Deep inside a tracked toy vehicle, this brick holds the inner end of an axle that carries a wheel arm, and must stop it from turning or sliding out. The axle has a cross section 4.7 mm over the arms, with arms 1.8 mm thick. It lies across the brick, midway between its two studs and 5.8 mm above its base, and enters over the full width. A hand on the roof twists it with up to 155 N mm and presses its end down with about 13 N. Below and above are pairs of studs at 8 mm pitch, 4.8 mm across and 1.7 mm high, with 9.6 mm from base to top. Neighbours leave a cell of 16 x 8 mm. The owner pushes the axle in by hand. Eight go into each vehicle, 160,000 a year.

A round hole would let the axle spin, so the bore is a cross. Its slots are 1.82 mm wide for the 1.8 mm arms and take the twist on their flanks. The arms' tips are round, so each flank bears from 0.91 to 2.16 mm off the axis. At a mean radius of 1.53 mm, 155 N mm puts 25 N on each arm; over 1.25 x 7.7 mm that is 2.6 MPa, easy for ABS.

Only the arms' tips are gripped, by 0.02 mm, on a land 2 mm long in the middle. From there the bore widens to 4.84 mm at both mouths, so the axle finds its way in and a hand can push it home.

A saddle 6.8 mm wide surrounds the bore and runs up into the top of the brick. Its underside is 2.4 mm above the base, clear of the 1.7 mm studs. Injection moulding needs a slide from each side for the bore. The studs are open, 3 mm inside.

The model, in CadQuery:

```python
"""Anchor brick."""

import math
import cadquery as cq

PITCH = 8
PLATE = 3.2
BRICK = 3 * PLATE
GAP = 0.1  # every piece stands this far inside its grid lines
UNIT = PITCH - 2 * GAP
STUD_D = 4.8
STUD_H = 1.7
STUD_LEAD = 0.2
STUD_BORE = 3  # open studs
GRIP = 0.02  # interference of studs and cross axles, about 3 N a stud; brick moulds hold these faces to 0.01
TOP = 1.1
SEAT = PLATE - TOP  # depth of the undrafted stud seat
WALL = (UNIT - STUD_D + GRIP) / 2
BRICK_WALL, STUD_RIB = 1.2, 1  # a tall piece has thinner walls, and grips each stud by a rib
POST_D = PITCH - STUD_D + GRIP
DRAFT = 0.6
LEAN = math.tan(math.radians(DRAFT))
HOLE_Z = 5.8
BOSS_D = 6.8
AXLE_D = 4.7  # the nominal 4.8, less 0.1 so that it runs in a pin hole with 0.2 of play
AXLE_ARM = 1.8
SLOT_PLAY, MOUTH_D, LAND = 0.02, 4.84, 2  # cross bore: a gear, bush or connector slides on with 12 to 22 N


def turned(points):
    """Round piece about z, from the (radius, z) of its section."""
    return cq.Workplane("XZ").polyline(points).close().revolve(360, (0, 0, 0), (0, 1, 0))


def stud(bore):
    return turned([
        (bore / 2, 0),
        (STUD_D / 2, 0),
        (STUD_D / 2, STUD_H - STUD_LEAD),
        (STUD_D / 2 - STUD_LEAD, STUD_H),
        (bore / 2 + 0.05, STUD_H),
    ])


def gripper(outer, height):
    """Post under a brick: straight where the studs grip it, drafted above."""
    lean = (height - SEAT) * LEAN
    return turned([(0, 0), (outer / 2, 0), (outer / 2, SEAT), (outer / 2 + lean, height), (0, height)])


def hollow(nx, depth):
    """The room under a brick, with its post left standing."""
    section = (
        cq.Sketch()
        .rect(nx * PITCH - 2 * (GAP + BRICK_WALL), PITCH - 2 * (GAP + BRICK_WALL))
        .rarray(PITCH, UNIT, nx, 2)
        .rect(STUD_RIB, 2 * WALL, mode="s")
        .reset()
        .rarray(nx * PITCH - 2 * GAP, PITCH, 2, 1)
        .rect(2 * WALL, STUD_RIB, mode="s")
        .reset()
    )
    seat = cq.Workplane("XY").placeSketch(section).extrude(SEAT)
    upper = cq.Workplane("XY", origin=(0, 0, SEAT)).placeSketch(section).extrude(depth - SEAT, taper=DRAFT)
    return seat.union(upper).cut(gripper(POST_D, depth))


def cross_bore():
    """Bore for a cross axle along z. Its arms slide in the slots; only their tips are gripped, by a short land between two tapers."""
    land = (AXLE_D - GRIP) / 2
    upper = [(land, LAND / 2), (MOUTH_D / 2, PITCH / 2), (0, PITCH / 2)]
    corners = (
        cq.Workplane("XY")
        .rarray(AXLE_D + AXLE_ARM + SLOT_PLAY, AXLE_D + AXLE_ARM + SLOT_PLAY, 2, 2)
        .box(AXLE_D, AXLE_D, PITCH)
    )
    return turned([(r, -z) for r, z in upper[::-1]] + upper).cut(corners)


nx = 2
hole = cross_bore().rotate((0, 0, 0), (1, 0, 0), 90).translate((0, 0, HOLE_Z))
boss = stud(STUD_BORE)

rise = BRICK - TOP / 2 - HOLE_Z
saddle = (
    cq.Workplane("XZ", origin=(0, 0, HOLE_Z))
    .moveTo(-BOSS_D / 2, 0)
    .threePointArc((0, -BOSS_D / 2), (BOSS_D / 2, 0))
    .lineTo(BOSS_D / 2 + rise * LEAN, rise)
    .lineTo(-BOSS_D / 2 - rise * LEAN, rise)
    .close()
    .extrude(PITCH / 2 - 1, both=True)
)

brick = (
    cq.Workplane("XY")
    .rect(nx * PITCH - 2 * GAP, UNIT)
    .extrude(BRICK, taper=DRAFT)
    .cut(hollow(nx, BRICK - TOP))
    .union(saddle)
    .cut(hole)
)
for i in range(nx):
    brick = brick.union(boss.translate(((i - (nx - 1) / 2) * PITCH, 0, BRICK)))

result = brick
```
